This piece is the floor, skid, bumper and motor mount of a small two-wheeled maze robot; 300 are needed a year. Measured from the ground under the middle of the axle, two 42 mm square motors, 34 mm long, lie back to back on an axle 24 mm up, with their faces 34.8 mm to either side (four M3 on 31 mm, pilot 22 x 2 mm), and 48 mm wheels turn from 42 to 51 mm out. It also carries M2.5 studs 27.5 mm ahead and 24.5 mm to each side, and a battery holder with 2.9 mm screws 5 and 25 mm to the left, 9 mm up, against an upright face 51.5 mm behind. Sensor lamps reach 58.3 mm ahead and must not touch a wall first, the robot turns within a 150 mm circle, and 70 N down on the nose with the motors held must leave no bend.

One piece of 1.2 mm aluminium 5052-H32, laser cut and bent, gives floor, two side plates and rear wall without joints or tooling.

The nose arc reaches 61 mm ahead, so it meets a wall before the lamps. The rear corners are cut to about 65 mm from the axle's middle, inside the turning circle.

Bays 45.2 mm long clear the wheels and leave a 66 mm neck. There 70 N x 39.4 mm gives 174 MPa, just under the typical yield of 193 MPa; 1.0 mm sheet would see 251 MPa. The margin is thin and needs a test. Sheet at the temper's guaranteed minimum, about 160 MPa, would be overstressed by 9% and could stay bent, so the part as drawn is not sure to take the 70 N. Before it is made, the order must call for sheet with a certified yield of at least 185 MPa.

The motors leave only 1.6 mm between the side plates, so the second cannot enter along its shaft. Each plate therefore has a 22.3 mm slot, open at the top, into which the pilot drops.

Round-ended reliefs separate the side plates' bends from the ends of the bays. The rear wall, 63 mm wide, takes the battery holder's screws in 3.4 mm holes.

The part in build123d (millimetres):

```python
"""Chassis.

x runs to the robot's left, y to its rear, z up; the origin lies under the middle of the axle, on the underside of the sheet, 1.2 mm above the ground.
"""

import math
from build123d import *

TYRE_D = 48
AXLE_Z = TYRE_D / 2
MOTOR_W = 42
MOTOR_HOLES = 31
SHEET_T, BEND_R, RELIEF_W = 1.2, 1.2, 1.2
BEND_OUT = BEND_R + SHEET_T
CHASSIS_Z, HALF_W = 1.2, 50
SKID_NOSE_Y, SKID_CORNER_Y, BAY_FRONT_Y, BAY_REAR_Y = -61, -39.5, -22.2, 23
TAIL_CORNER_Y, TAIL_Y, TAIL_X = 42, 51.7, 40
SIDE_X, SIDE_TOP, SLOT_W = 36, 43.5, 22.3
MOTOR_X = SIDE_X - SHEET_T
WALL_Y, WALL_W, WALL_TOP = 52.7, 63, 23
M3_CLEAR = 3.4
M25 = 2.5
POSTS = [(-24.5, -27.5), (24.5, -27.5)]
CRADLE_SCREW_XS = (5, 25)
CRADLE_SCREW_Z = 9
CUT = Mode.SUBTRACT


def corners(sketch, *points):
    return [sketch.vertices().sort_by_distance((x, y, 0))[0] for x, y in points]


def both_sides(*points):
    return [(side * x, y) for x, y in points for side in (-1, 1)]


def bend_section(at, angle):
    """A quarter ring about a bend's centre, which starts at the angle."""
    with BuildSketch() as ring:
        with Locations(Location(at, angle)):
            Circle(BEND_OUT)
            Circle(BEND_R, mode=CUT)
            Rectangle(BEND_OUT, BEND_OUT, align=Align.MIN, mode=Mode.INTERSECT)
    return ring.sketch


def floor_sketch():
    """The skid plate, up to the lines where side plates and rear wall start to bend; it must take a push of 70 N down on the nose."""
    side, wall, tail_r = SIDE_X - BEND_OUT, WALL_Y - BEND_OUT, math.hypot(HALF_W, TAIL_CORNER_Y)
    wall_x, motor_y = WALL_W / 2, MOTOR_W / 2
    with BuildSketch() as floor:
        with BuildLine():
            ThreePointArc((-HALF_W, SKID_CORNER_Y), (0, SKID_NOSE_Y), (HALF_W, SKID_CORNER_Y))
            for s in (-1, 1):
                Polyline([(s * x, y) for x, y in ((HALF_W, SKID_CORNER_Y), (HALF_W, BAY_FRONT_Y), (side, BAY_FRONT_Y), (side, BAY_REAR_Y),
                                                  (HALF_W, BAY_REAR_Y), (HALF_W, TAIL_CORNER_Y))])
                RadiusArc((s * HALF_W, TAIL_CORNER_Y), (s * TAIL_X, TAIL_Y), -s * tail_r)
                Polyline([(s * x, y) for x, y in ((TAIL_X, TAIL_Y), (wall_x + RELIEF_W, TAIL_Y), (wall_x + RELIEF_W, wall))])
            Line((-wall_x - RELIEF_W, wall), (wall_x + RELIEF_W, wall))
        make_face()
        fillet(corners(floor, *both_sides((HALF_W, SKID_CORNER_Y), (HALF_W, BAY_FRONT_Y), (HALF_W, TAIL_CORNER_Y), (TAIL_X, TAIL_Y))), 1.5)
        fillet(corners(floor, *both_sides((HALF_W, BAY_REAR_Y))), 3)
        # round-ended bend reliefs
        for a, b in ((BAY_FRONT_Y, -motor_y), (motor_y, BAY_REAR_Y)):
            with Locations(*both_sides((side, (a + b) / 2))):
                Circle((b - a) / 2, mode=CUT)
        with Locations(*both_sides((wall_x + RELIEF_W / 2, wall))):
            Circle(RELIEF_W / 2, mode=CUT)
        with Locations(*POSTS):
            Circle(M25 / 2, mode=CUT)  # clinch studs
    return floor.sketch


def side_plate_sketch():
    """A motor mount about the axle, NEMA 17; the pilot drops into the slot from above."""
    foot, top = CHASSIS_Z + BEND_OUT - AXLE_Z, SIDE_TOP - AXLE_Z
    with BuildSketch() as plate:
        with Locations((0, (foot + top) / 2)):
            Rectangle(MOTOR_W, top - foot)
        with Locations((0, top / 2)):
            Rectangle(SLOT_W, top, mode=CUT)
        Circle(SLOT_W / 2, mode=CUT)
        fillet(plate.vertices().group_by(Axis.Y)[-1], 2)
        with GridLocations(MOTOR_HOLES, MOTOR_HOLES, 2, 2):
            Circle(M3_CLEAR / 2, mode=CUT)
    return plate.sketch


def rear_wall_sketch():
    """The battery bay's wall; its heights count from the ground."""
    foot = CHASSIS_Z + BEND_OUT
    with BuildSketch() as wall:
        with Locations((0, (foot + WALL_TOP) / 2)):
            Rectangle(WALL_W, WALL_TOP - foot)
        fillet(wall.vertices().group_by(Axis.Y)[-1], 2)
        with Locations(*[(x, CRADLE_SCREW_Z) for x in CRADLE_SCREW_XS]):
            Circle(M3_CLEAR / 2, mode=CUT)  # the battery cradle's screws
    return wall.sketch


with BuildPart() as chassis:
    extrude(floor_sketch(), SHEET_T, dir=(0, 0, 1))
    for s in (-1, 1):
        extrude(Plane.XZ * bend_section((s * (SIDE_X - BEND_OUT), BEND_OUT), -135 + 45 * s), MOTOR_W / 2, both=True)
        extrude(Plane.YZ.offset(s * MOTOR_X) * Pos(0, AXLE_Z - CHASSIS_Z) * side_plate_sketch(), SHEET_T, dir=(s, 0, 0))
    extrude(Plane.YZ * bend_section((WALL_Y - BEND_OUT, BEND_OUT), -90), WALL_W / 2, both=True)
    extrude(Plane.XZ.offset(-WALL_Y) * Pos(0, -CHASSIS_Z) * rear_wall_sketch(), SHEET_T, dir=(0, -1, 0))

result = chassis.part
```
